- Carries the controls of a fire alarm panel behind a 269 × 105 mm door window; 4,000 a year, dry rooms.
- Datum: window centre, x right, y up.
- Door studs: M4 with 5.5 mm weld flanges, x 0, ±125, y ±60.
- Button caps, 18.2 mm: x −104.8, −78.5, −52.2, y −5.5.
- Button caps, 12.4 mm: five from x −113.5, 17.5 mm apart, y −25.5.
- Lamps, 5.6 × 3.1 mm ovals: four from x −104.75, 17.5 mm apart, at y 37.5 and 22.5; ten at x −22, from y 37.5 down, 8.2 mm apart.
- Key switch: 12 mm, side flats 10.8 mm apart, (36.5, −25.5).
- Circuit board posts, 4.2 mm holes: x −98.5, −58.5 at y −39, 9; x −10 at y ±39.
- Logo label, 81 × 35 × 0.5 mm, at (69, 23), must lie below the 0.2 mm film that covers the front.

This plate has to hold a board and a key switch, and it has 39 holes. Punching suits that: 1.2 mm DC01 steel from the turret, powder coated.

The plate is 284 × 134 mm, so its edge and stud holes lie hidden behind the door. Button holes leave 0.5 mm round each cap and lamp holes 0.3 mm round each oval. The narrowest web between two openings, a large and a small button's, is 3.7 mm, three times the sheet's thickness. The key switch's hole has flats that take the key's torque. Stud holes of 6.8 mm pass over the weld flanges.

The logo sits in an embossed pocket 1 mm deep, with a floor of 82 × 36 mm. A cut-out would need a backing piece; embossing keeps the steel whole and puts the label's face 0.5 mm below the plate.

The model, in FreeCAD:

```python
"""Fascia."""

import FreeCAD as App
import Part
from FreeCAD import Vector

T = 1.2
KEYPAD_X, KEY_PITCH, LARGE_PITCH = -78.5, 17.5, 26.3
LARGE_Y, SMALL_Y, LARGE_D, SMALL_D, BUTTON_PLAY = -5.5, -25.5, 18.2, 12.4, 0.5
FIRE_Y, FAULT_Y, STATUS_X, STATUS_PITCH = 37.5, 22.5, -22, 8.2
LAMP, LAMP_PLAY = (5.6, 3.1), 0.3
LOGO, LOGO_R, LOGO_AT = (81, 35), 3, (69, 23)
KEY_SWITCH_AT = (36.5, SMALL_Y)
LARGE_AT = [(KEYPAD_X + i * LARGE_PITCH, LARGE_Y) for i in (-1, 0, 1)]
SMALL_AT = [(KEYPAD_X + i * KEY_PITCH, SMALL_Y) for i in range(-2, 3)]
LAMP_AT = [(KEYPAD_X + (i - 1.5) * KEY_PITCH, y) for y in (FIRE_Y, FAULT_Y) for i in range(4)]
LAMP_AT += [(STATUS_X, FIRE_Y - i * STATUS_PITCH) for i in range(10)]
FASCIA = (284, 134)
POCKET, POCKET_H = (LOGO[0] + 1, LOGO[1] + 1), 1  # floor and depth of the logo's pocket
STUD_AT = [(x, y) for y in (-60, 60) for x in (-125, 0, 125)]
STUD_HOLE = 6.8
STANDOFF_D = 4.2
DISPLAY_HOLES = [(KEYPAD_X + x, y) for x in (-20, 20) for y in (-39, 9)] + [(-10, -39), (-10, 39)]
KEY_BODY = (12, 10.8)
LOCK_PLAY = 0.4


def rectangle(length, width):
    """Rectangular face centred on the origin."""
    return Part.makePlane(length, width, Vector(-length / 2, -width / 2, 0))


def disc(radius, x=0, y=0):
    """Round face centred on x, y."""
    return Part.Face(Part.Wire(Part.makeCircle(radius, Vector(x, y, 0))))


def lamp_opening(x, y):
    """Elliptical face for a lamp, with its play."""
    ellipse = Part.Ellipse(Vector(x, y, 0), LAMP[0] / 2 + LAMP_PLAY, LAMP[1] / 2 + LAMP_PLAY)
    return Part.Face(Part.Wire(ellipse.toShape()))


def double_d(body, play=0.0):
    """A lock's threaded body with its two flats, or the hole for it."""
    return disc((body[0] + play) / 2).common(rectangle(body[1] + play, 2 * body[0]))


def front_blank():
    """Outline of the fascia and its overlay, with openings for buttons, lamps, key switch and studs."""
    openings = [disc(LARGE_D / 2 + BUTTON_PLAY, x, y) for x, y in LARGE_AT]
    openings += [disc(SMALL_D / 2 + BUTTON_PLAY, x, y) for x, y in SMALL_AT]
    openings += [disc(STUD_HOLE / 2, x, y) for x, y in STUD_AT]
    openings += [lamp_opening(x, y) for x, y in LAMP_AT]
    openings += double_d(KEY_BODY, LOCK_PLAY).translated(Vector(*KEY_SWITCH_AT, 0)).Faces
    return rectangle(*FASCIA).cut(openings)


outline = front_blank().cut([disc(STANDOFF_D / 2, x, y) for x, y in DISPLAY_HOLES])
fascia = outline.Faces[0].extrude(Vector(0, 0, T))

# the logo's pocket is embossed, so the steel stays whole
rim = (POCKET[0] + 2 * POCKET_H, POCKET[1] + 2 * POCKET_H)
emboss = Part.makeBox(
    rim[0],
    rim[1],
    2 * POCKET_H,  # the sloped half, and a straight half above it
    Vector(LOGO_AT[0] - rim[0] / 2, LOGO_AT[1] - rim[1] / 2, -POCKET_H),
)
corners = [e for e in emboss.Edges if e.BoundBox.ZLength > POCKET_H]
emboss = emboss.makeFillet(LOGO_R + POCKET_H, corners)
floor_edges = [e for e in emboss.Edges if e.BoundBox.ZMax < -POCKET_H / 2]
emboss = emboss.makeChamfer(POCKET_H, floor_edges)
fascia = fascia.fuse(emboss).cut(emboss.translated(Vector(0, 0, T)))

result = fascia.removeSplitter()
Part.show(result)
```
